- Drives the hollow input of a robot's base reducer from a motor that stands beside the axis.
- Pinion: module 1.5, 26 teeth, 20 degrees, 16 mm wide, case-hardened, with its axis 94.5 mm away.
- Reducer input: a flat face with a spigot of 61.97 mm, 8 mm high, and six M5 threads on a 74 mm circle. A fixed 50 mm cable tube passes through its middle.
- Room: 172 mm across, apart from the pinion's own recess, and 22 mm high above that face, screw heads included.
- Peak torque 28 N m, about 1,000 rpm, reversing all day, in grease.
- The shop can hob and case-harden teeth, but not grind them.
- Needed: 300 a year.

The centre distance fixes the tooth count: 2 x 94.5 / 1.5 - 26 = 100 teeth, 153 mm over the tips.

At 28 N m the teeth carry 28 / 0.075 = 370 N. The gear is 14 mm wide, so the 16 mm pinion overlaps it by 1 mm on each side and small errors in height don't matter. With M5 heads on top it stands 19 mm high in a room of 22 mm.

The material is 16MnCr5, turned, drilled, hobbed and case-hardened, because the drive reverses constantly against a hard pinion. Hardening moves the teeth a little and they can't be ground, so they are cut 0.09 mm thin to keep the mesh from binding. The 62 mm bore is ground after hardening, since it centres the gear on the spigot. Six 5.5 mm holes take the screws. The body is a plain disc; lightening it would only add work.

The part in build123d (millimetres):

```python
"""Centre gear."""

import math
from collections import namedtuple
from build123d import *

X, Y, Z = Vector(1, 0, 0), Vector(0, 1, 0), Vector(0, 0, 1)
UP = (Align.CENTER, Align.CENTER, Align.MIN)
CLEARANCE = {3: 3.4, 4: 4.5, 5: 5.5, 6: 6.6, 8: 9, 10: 11, 12: 13.5, 16: 18}
POINT = 0.3  # height of a drill's point, in diameters
LEAD = 0.5  # lead-in chamfer of seats and spigots
BACKLASH = 0.09  # what the teeth of J1's two gears are cut thin
FLANK_POINTS = 7
CENTRE_DEPTH = 1.8  # 60 degree centre holes in the shafts
Holes = namedtuple("Holes", "spots way d depth pitch counterbore countersink reamed pilot", defaults=(0, None, 0, False, 0))  # pitch: tapped; pilot: drilled on to this depth


def frame(at, z, x=None):
    return Location(Plane(Vector(at), x_dir=x or (Y if abs(Vector(z).X) > 0.9 else X), z_dir=z))


def polar(radius, angle):
    return radius * math.cos(math.radians(angle)), radius * math.sin(math.radians(angle))


def ring(place, d, count, z=0, start=0):
    return [(place * Pos(*polar(d / 2, start + 360 * k / count), z)).position for k in range(count)]


def clear(spots, way, screw, depth, **head):
    return Holes(spots, way, CLEARANCE[screw], depth, **head)


HOME = Location()
J1_MODULE = 1.5
J1_WHEEL = 100
WHEEL_W = 14
WHEEL_BORE = 62
WHEEL_BOLTS = 74
Round = namedtuple("Round", "start outside inside edge", defaults=((), LEAD))
WHEEL = Round(0, [(J1_MODULE * (J1_WHEEL + 2), WHEEL_W)], [(WHEEL_BORE, WHEEL_W)])
WHEEL_HOLES = clear(ring(HOME, WHEEL_BOLTS, 6, WHEEL_W), -Z, 5, WHEEL_W + 1)


def turned(profile):
    """A body of revolution about z through (radius, z) corners."""
    with BuildPart() as part:
        with BuildSketch(Plane.XZ):
            Polygon(*profile, align=None)
        revolve(axis=Axis.Z)
    return part.part


def drill(*tables):
    """Cuts tables of holes. Threads are plain, at their major diameter."""
    for h in tables:
        core = (h.d - h.pitch) / 2
        if h.pitch:
            wall = [(h.d / 2, 0), (h.d / 2, -h.depth), (core, -h.depth), (core, -h.pilot)]
        elif h.counterbore:
            wall = [(h.counterbore[0] / 2, 0), (h.counterbore[0] / 2, -h.counterbore[1]), (core, -h.counterbore[1]), (core, -h.depth)]
        elif h.countersink:
            wall = [(h.countersink / 2, 0), (core, core - h.countersink / 2), (core, -h.depth)]
        else:
            wall = [(core, 0), (core, -h.depth)]
        tool = turned([(0, 1), (wall[0][0], 1), *wall, (0, wall[-1][1] - 2 * POINT * core)])
        with Locations(*[frame(p, -Vector(h.way)) for p in h.spots]):
            add(tool, mode=Mode.SUBTRACT)


def flank(module, teeth, backlash):
    """One involute flank of a 20 degree tooth, root to tip, as (radius, angle from the tooth's middle)."""
    pitch, angle = module * teeth / 2, math.radians(20)
    base, root = pitch * math.cos(angle), pitch - 1.25 * module
    half = (math.pi * module - 2 * backlash) / (4 * pitch) + math.tan(angle) - angle
    low = max(base, root)
    radii = [low + (pitch + module - low) * k / (FLANK_POINTS - 1) for k in range(FLANK_POINTS)]
    return [(root, half)] * (root < base) + [(r, half - math.tan(math.acos(base / r)) + math.acos(base / r)) for r in radii]


def spur(module, teeth, thinned, z):
    """The outline of a spur gear with a tooth on +x."""
    side = flank(module, teeth, thinned)
    up, down, following = [[polar(r, turn + way * math.degrees(a)) for r, a in side] for turn, way in ((0, -1), (0, 1), (360 / teeth, -1))]
    with BuildLine(mode=Mode.PRIVATE) as tooth:
        for points in (up, down):
            Spline(*points[-FLANK_POINTS:])
            if len(points) > FLANK_POINTS:
                Line(*points[:2])
        Line(up[-1], down[-1])
        Line(down[0], following[0])
    return Plane.XY.offset(z) * Face(Wire([edge.rotate(Axis.Z, 360 * k / teeth) for k in range(teeth) for edge in tooth.edges()]))


def wall(r, inside=False):
    """The corners of one side of a turned piece, every outer edge chamfered."""
    steps, way, z, points = r.inside if inside else r.outside, -1 if inside else 1, r.start, []
    for k, (d, end) in enumerate(steps):
        low, high = (r.edge and (not 0 <= n < len(steps) or way * (d - steps[n][0]) > 2 * r.edge) for n in (k - 1, k + 1))
        points += [(d / 2 - way * r.edge, z), (d / 2, z + r.edge)] if low else [(d / 2, z)]
        points += [(d / 2, end - r.edge), (d / 2 - way * r.edge, end)] if high else [(d / 2, end)]
        z = end
    return points or [(0, r.start), (0, r.outside[-1][1])]


def round_piece(r, *holes, gear=None):
    with BuildPart() as part:
        with BuildSketch(Plane.XZ):
            Polygon(*wall(r), *wall(r, inside=True)[::-1], align=None)
        revolve(axis=Axis.Z)
        if gear:
            extrude(spur(*gear, r.start), amount=r.outside[-1][1] - r.start, dir=Z, mode=Mode.INTERSECT)
        if not r.inside:
            with Locations(frame((0, 0, r.outside[-1][1]), -Z)):
                Cone(CENTRE_DEPTH * math.tan(math.radians(30)), 0, CENTRE_DEPTH, align=UP, mode=Mode.SUBTRACT)
        drill(*holes)
    return part.part


result = round_piece(WHEEL, WHEEL_HOLES, gear=(J1_MODULE, J1_WHEEL, BACKLASH))
```
